- Carries a small servo motor inside a robot arm and lets its belt be tightened.
- Datum: the motor's axis, with the belt running toward +y, mm.
- Motor: 40 mm square, up to 0.76 kg, centring spigot Ø30 × 2.5. Two M4 screws come through its flange from behind, on a 46 mm circle at 135° and 315°.
- The arm offers two M4 threads in flat bosses at (±16, -28).
- The motor must move 1.5 each way along y.
- The plate has to pass a gap 69 wide on its way in.
- In one of its two places it lies and slides in a pocket 5 deep: x ±25.5, y -38 to 23.5, corner radius 5.5.
- Belt pull from the drive's peak: about 30 N.
- Closed, slightly oily space.
- Two in each robot, 1,600 a year.

The motor's screws come from behind, so the plate itself must hold their threads. Steel of 4.76 mm gives M4 more than six turns, and S235 plate is cheap to cut by laser and tap. Zinc plating follows.

The plate is 50 mm wide, which passes the 69 mm gap, and 58.5 mm long. In the pocket that leaves 0.5 mm at each side, and at each end the 1.5 mm by which it slides. A 30.2 mm hole centres the motor's spigot, and the plate is thicker than the spigot is long.

Both fixing holes are slots, 4.5 mm wide, that let the plate slide 1.5 mm each way along the belt. They lie on the side away from the belt, where a key reaches them past the motor or the pulley. Washers under the heads bridge the slots. At 30 N the belt's pull is small for two M4 screws.

The model, in build123d:

```python
"""Small motor plate."""

import functools
import math
from collections import namedtuple
from build123d import *

THICK = 4.76
CLEAR = {2.5: 2.9, 3: 3.4, 4: 4.5, 5: 5.5, 6: 6.6, 8: 9, 10: 11}


def ring(pcd, count, centre=(0, 0), first=0.5):
    """Points on a bolt circle; the first lies `first` steps from the x axis."""
    turns = [math.tau * (k + first) / count for k in range(count)]
    return [(centre[0] + pcd / 2 * math.cos(t), centre[1] + pcd / 2 * math.sin(t)) for t in turns]


def polar(r, angle, centre=(0, 0)):
    return centre[0] + r * math.cos(math.radians(angle)), centre[1] + r * math.sin(math.radians(angle))


Servo = namedtuple("Servo", "frame corner flange pilot spigot pcd screw screws shaft shaft_l key stator brake_d brake encoder_d encoder socket")
S100 = Servo(40, 53, 5, 30, 2.5, 46, 4, 2, 8, 25, 3, 42, 37, 26, 37, 22, 82)
TENSION = 1.5
SMALL_PLATE_SCREWS = [(-16, -28), (16, -28)]


def upward(face):
    return face if face.normal_at().Z > 0 else -face


def wrap(*wheels, inset=0):
    """The face inside a band laid anticlockwise round circles (x, y, r); r < 0 is a hollow curve, r = 0 a corner."""
    runs, wheels = [], [(x, y, r and r - inset) for x, y, r in wheels]
    for (ax, ay, ar), (bx, by, br) in zip(wheels, wheels[1:] + wheels[:1]):
        out = math.atan2(by - ay, bx - ax) - math.acos((ar - br) / math.hypot(bx - ax, by - ay))
        runs.append(Edge.make_line(*[(x + r * math.cos(out), y + r * math.sin(out)) for x, y, r in ((ax, ay, ar), (bx, by, br))]))
    arcs = [Edge.make_tangent_arc(a @ 1, a % 1, b @ 0) for a, b in zip(runs, runs[1:] + runs[:1]) if (a @ 1 - b @ 0).length > 1e-6]
    return upward(Face(Wire(runs + arcs)))


def oblong(a0, a1, b0, b1, r=0):
    return wrap((a1 - r, b0 + r, r), (a1 - r, b1 - r, r), (a0 + r, b1 - r, r), (a0 + r, b0 + r, r))


def small_plate_outline(play=0):
    return oblong(-25 - play / 3, 25 + play / 3, -36.5 - play, 22 + play, 5 + play / 3)


def flat_piece(outline, thickness, holes=(), openings=()):
    """A piece of sheet on z = 0; holes are (diameter, spots)."""
    with BuildPart() as sheet:
        with BuildSketch():
            add(outline)
            for d, spots in holes:
                with Locations(*spots):
                    Circle(d / 2, mode=Mode.SUBTRACT)
            if openings:
                add(list(openings), mode=Mode.SUBTRACT)
        extrude(amount=thickness)
    return sheet.part


def plate_holes(servo, centre=(0, 0)):
    """A motor stands a quarter turn from its plate."""
    return ring(servo.pcd, 4, centre)[:: -4 // servo.screws]


def slot(spot, angle, size, reach=TENSION):
    """It lets the motor slide to tension its belt."""
    return wrap((*polar(-reach, angle, spot), CLEAR[size] / 2), (*polar(reach, angle, spot), CLEAR[size] / 2))


def motor_plate(outline, thickness, servo, centre, openings):
    return flat_piece(outline, thickness, [(servo.pilot + 0.2, [centre]), (servo.screw, plate_holes(servo, centre))], openings)


@functools.cache
def make_small_plate():
    return motor_plate(small_plate_outline(), THICK, S100, (0, 0), [slot(spot, 90, 4) for spot in SMALL_PLATE_SCREWS])


result = make_small_plate()
```
